A round floor robot has a floating bumper ring. This part closes the ring's lower edge and carries the body when someone lifts the robot by the ring. Datum: floor under the robot's centre, x forward, z up.

- The ring is 171 mm in outer radius. Its lower edge is at z 17 ahead of x −52, and slopes up to z 25.5 behind x −70.
- Ten ring bosses, reaching in to radius 163 (162 at the rear), have 1.75 mm holes at radius 165.6: at 0, ±30, ±80, ±102, ±135 and 180 degrees.
- The body's edge is at radius 160. Four pockets in it, at ±80 and ±102 degrees, are 20 mm wide, reach in to radius 153 and have roofs at z 17.2.
- The ring moves 3 mm back and up to 2.4 mm sideways at the pockets.
- Lifting puts 20 N on each of two pockets.
- A water tank slides beneath the rear, its top at z 21.5.
- Stay within radius 171.5.
- 60,000 a year.

The part must follow a stepped edge and also work as a lifting bracket. One injection moulding in PC-ABS does both: a 2 mm band from radius 163.2 to 171 that steps up with the ring and runs under its bosses.

Four tabs, 10 mm wide, reach in to radius 156 under the pocket roofs. That leaves 3 mm to the pocket's end for the sideways movement. With 20 N at the tip, 7.2 mm from the band, the stress is 20 × 7.2 / 6.7 = 22 MPa, which PC-ABS carries.

Ten 2.4 mm holes take 2.2 mm screws. Over the tank the band's underside is at z 23.5, only 2 mm above the tank, and a pan head is 1.8 mm high. The three rear seats are therefore sunk by 0.6 mm, which leaves about 0.8 mm under the heads. The seats are open to the inner edge.

The model, in FreeCAD:

```python
"""Lower trim."""

import math
import FreeCAD as App
import Part
from FreeCAD import Vector

DRAFT = 1.0
SMALL_CLEAR = 2.4
BODY_R = 171
SKIRT_FRONT, SKIRT_REAR, RAMP_FRONT, RAMP_REAR, TRIM_T = 15, 23.5, -52, -70, 2
RING_FOOT = SKIRT_FRONT + TRIM_T
BOSS_R = 165.6
BOSS_IN = 163
BOSS_TOP = 33
STOP_ANGLE = 135
TAB_ANGLES = (80, -80, 102, -102)
TAB_W = 10
TAB_IN = 156
SPOT_FACE_R, SPOT_FACE_DEEP = 2.4, 0.6  # the trim's screws over the tank are sunk, so that their heads clear it

Z_AXIS = Vector(0, 0, 1)


def polar(r, angle, x=0, y=0):
    return x + r * math.cos(math.radians(angle)), y + r * math.sin(math.radians(angle))


def rect(x0, x1, y0, y1, r, z):
    """A wire with rounded corners at height z."""
    corners = [(x1 - r, y0 + r, -90), (x1 - r, y1 - r, 0), (x0 + r, y1 - r, 90), (x0 + r, y0 + r, 180)]
    arcs = [[Vector(*polar(r, a + turn, x, y), z) for turn in (0, 45, 90)] for x, y, a in corners]
    edges = []
    for arc, following in zip(arcs, arcs[1:] + arcs[:1]):
        edges.append(Part.Arc(*arc).toShape())
        edges.append(Part.LineSegment(arc[2], following[0]).toShape())
    return Part.Wire(edges)


BOSS_ANGLES = (0, 30, -30, *TAB_ANGLES, STOP_ANGLE, -STOP_ANGLE, 180)  # the last is the rear boss
RING_SCREWS = [polar(BOSS_R, a) for a in BOSS_ANGLES]


def make_lower_trim():
    height = SKIRT_REAR + TRIM_T - SKIRT_FRONT
    base = Vector(0, 0, SKIRT_FRONT)
    bore = Part.makeCylinder(BOSS_IN + 0.2, height, base)
    bore = bore.rotated(Vector(), Z_AXIS, TAB_ANGLES[0])  # its seam lies within a tab
    ring = Part.makeCylinder(BODY_R, height, base).cut(bore)

    # the stepped band, TRIM_T high, drawn along y
    far = BODY_R + 1
    underside = [(far, SKIRT_FRONT), (RAMP_FRONT, SKIRT_FRONT), (RAMP_REAR, SKIRT_REAR), (-far, SKIRT_REAR)]
    points = [Vector(x, -far, z) for x, z in underside]
    points += [Vector(x, -far, z + TRIM_T) for x, z in reversed(underside)]
    band = Part.Face(Part.makePolygon(points + points[:1])).extrude(Vector(0, 2 * far, 0))
    trim = ring.common(band)

    # carry the body when the robot is lifted by its sides
    tab = Part.Face(rect(TAB_IN, BOSS_R, -TAB_W / 2, TAB_W / 2, 1.5, SKIRT_FRONT))
    tab = tab.extrude(Vector(0, 0, RING_FOOT - SKIRT_FRONT))
    trim = trim.multiFuse([tab.rotated(Vector(), Z_AXIS, a) for a in TAB_ANGLES]).removeSplitter()

    cuts = [Part.makeCylinder(SMALL_CLEAR / 2, BOSS_TOP, Vector(x, y, 0)) for x, y in RING_SCREWS]
    trim = trim.cut(cuts)

    # open to the inner edge
    d = SPOT_FACE_DEEP * math.tan(math.radians(DRAFT))
    x1 = BOSS_R + SPOT_FACE_R
    spot_face = Part.makeLoft([
        rect(TAB_IN, x1, -SPOT_FACE_R, SPOT_FACE_R, 2, SKIRT_REAR),
        rect(TAB_IN + d, x1 - d, -SPOT_FACE_R + d, SPOT_FACE_R - d, 2 - d, SKIRT_REAR + SPOT_FACE_DEEP),
    ], True, True)
    trim = trim.cut([spot_face.rotated(Vector(), Z_AXIS, a) for a in BOSS_ANGLES if polar(BOSS_R, a)[0] < RAMP_REAR])
    return trim.removeSplitter()


result = make_lower_trim()
Part.show(result)
```
